Both thumb joints of a prosthetic hand are turned by bronze worm wheels, of 28 and 20 teeth. One design of worm has to serve both. Datum: the wheel's axis, lengths along the worm towards the motor; mm.

- Mesh: module 0.8, 20°, one right-hand start, pitch diameter 9.6.
- Room round the thread: 11.5 in diameter.
- Far end: bush with a 3.08 bore, its face at −4.35, 2.5 long. That face takes thrust away from the motor.
- Thrust bearing, bore 5, from 5.8 to 9.8; behind it a bush with a 5.02 bore, to 12.6.
- The motor's 3 mm shaft, with a flat, reaches in to 3.1. The connection is tightened last, from the wheel's side.
- 200 rpm, 245 mNm peak, 313 N of thrust.
- The wheels must not drive it back.
- Two per hand, so 300 a year.

A small worm that slides under load on bronze has to be hard and smooth. I turn it from 16MnCr5, case-harden the thread and the end journal, and grind the journal.

With one start on a 9.6 mm pitch diameter the lead angle is 4.8°. Greased friction of 0.12 corresponds to 6.8°, so the wheel cannot turn the worm. The thread is 6.8 mm long and 11.2 mm across, which leaves 0.15 mm all round in its chamber.

A 3 mm journal runs in the far bush, and a small collar beside it takes thrust that way. Towards the motor a 7.4 mm hub lies on the thrust bearing, and a 4.98 mm neck passes through bearing and bush. The neck is bored for the motor shaft, so its wall is only 1 mm. The set screw therefore sits in the hub, ahead of the neck, and the neck carries no driving torque.

The part in build123d (millimetres):

```python
"""Worm."""

import math
from build123d import *

CUT = Mode.SUBTRACT
PIVOT_D = 3
BUSH_L = 2.5
LEAD_IN = 0.3
THUMB_SHAFT_L = 9.5
SHAFT_D = 3
SHAFT_PLAY = 0.02
MODULE = 0.8
PRESSURE_ANGLE = 20
WORM_PITCH_D, WORM_THREAD = 9.6, (-4, 2.8)
WORM_HUB_D, WORM_SHOULDER, WORM_SET_SCREW = 7.4, 5.8, 4.2
WORM_LEAD = math.pi * MODULE
WORM_THRUST = (5, 10, 4)  # F5-10M: bore, outside, width
WORM_BUSH_L = 2.8
WORM_TOE = -4.3
WORM_COLLAR_D = 4.8
WORM_BUSH_Z = WORM_SHOULDER + WORM_THRUST[2]
MOTOR_SEAT = WORM_BUSH_Z + WORM_BUSH_L
WORM_ENDS = (WORM_TOE - BUSH_L, MOTOR_SEAT - 0.2)


def across(x=0):
    """Sketch plane for (y, z); it extrudes towards +x."""
    return Plane.YZ.offset(x)


def polar(length, angle, start=(0, 0)):
    return start[0] + length * math.cos(math.radians(angle)), start[1] + length * math.sin(math.radians(angle))


def heading(a, b):
    return math.degrees(math.atan2(b[1] - a[1], b[0] - a[0]))


def closed(plane, runs):
    """A face through sharp points and three-point arcs, joined by lines."""
    edges = []
    for run, following in zip(runs, runs[1:] + runs[:1]):
        if len(run) == 3:
            edges.append(Edge.make_three_point_arc(*run))
        if math.dist(run[-1], following[0]) > 1e-6:
            edges.append(Edge.make_line(run[-1], following[0]))
    face = Face(Wire(edges))
    return plane * (face if face.normal_at().Z > 0 else -face)


def outline(plane, corners):
    """A polygon of (u, v) or (u, v, fillet radius)."""
    runs = []
    for before, corner, after in zip(corners[-1:] + corners[:-1], corners, corners[1:] + corners[:1]):
        if len(corner) == 2 or not corner[2]:
            runs.append([corner[:2]])
            continue
        back, radius = heading(corner, before), corner[2]
        half = ((heading(corner, after) - back + 180) % 360 - 180) / 2
        leg, sag = radius / math.tan(math.radians(abs(half))), radius / math.sin(math.radians(abs(half))) - radius
        runs.append([polar(leg, back, corner), polar(sag, back + half, corner), polar(leg, back + 2 * half, corner)])
    return closed(plane, runs)


def discs(plane, d, *centres):
    return [plane * Pos(*centre) * Face(Wire.make_circle(d / 2)) for centre in centres or [(0, 0)]]


def half_section(points):
    """(radius, z) outline of a turned piece."""
    return outline(Plane.XZ, points)


def shaft_bore(z, depth):
    """Half section of the reamed bore for the motor shaft, from its drill point out to the face at z; depth has the bore's sense."""
    way, r = math.copysign(1, depth), SHAFT_D / 2
    return [(0, z + depth + 1.4 * way), (r - 0.05, z + depth + 0.55 * way), (r - 0.05, z + depth), (r, z + depth), (r, z + 0.2 * way), (r + 0.2, z)]


crest, root = WORM_PITCH_D / 2 + MODULE, WORM_PITCH_D / 2 - 1.25 * MODULE
toe, collar, hub, neck = (d / 2 for d in (PIVOT_D, WORM_COLLAR_D, WORM_HUB_D, WORM_THRUST[0] - SHAFT_PLAY))
(bottom, top), (first, last) = WORM_ENDS, WORM_THREAD
gap = lambda r: WORM_LEAD / 4 + (r - WORM_PITCH_D / 2) * math.tan(math.radians(PRESSURE_ANGLE))
groove = half_section([(root, -gap(root)), (crest + 0.1, -gap(crest + 0.1)), (crest + 0.1, gap(crest + 0.1)), (root, gap(root))])
with BuildPart() as one_turn:
    sweep(groove, Edge.make_helix(WORM_LEAD, WORM_LEAD, root), is_frenet=True)
with BuildPart() as worm:
    revolve(Rot(0, 0, 90) * half_section([(0, bottom), (toe - LEAD_IN, bottom), (toe, bottom + LEAD_IN), (toe, WORM_TOE), (collar, WORM_TOE), (collar, first), (crest, first), (crest, last),
                                          (hub, last), (hub, WORM_SHOULDER), (neck, WORM_SHOULDER), (neck, top - LEAD_IN), (neck - LEAD_IN, top), *shaft_bore(top, -THUMB_SHAFT_L)[::-1]]), Axis.Z)
    for turn in range(-2, 2):
        add(Pos(0, 0, turn * WORM_LEAD) * one_turn.part, mode=CUT)
    extrude(discs(across(), 2, (0, WORM_SET_SCREW)), crest, mode=CUT)

result = worm.part
```
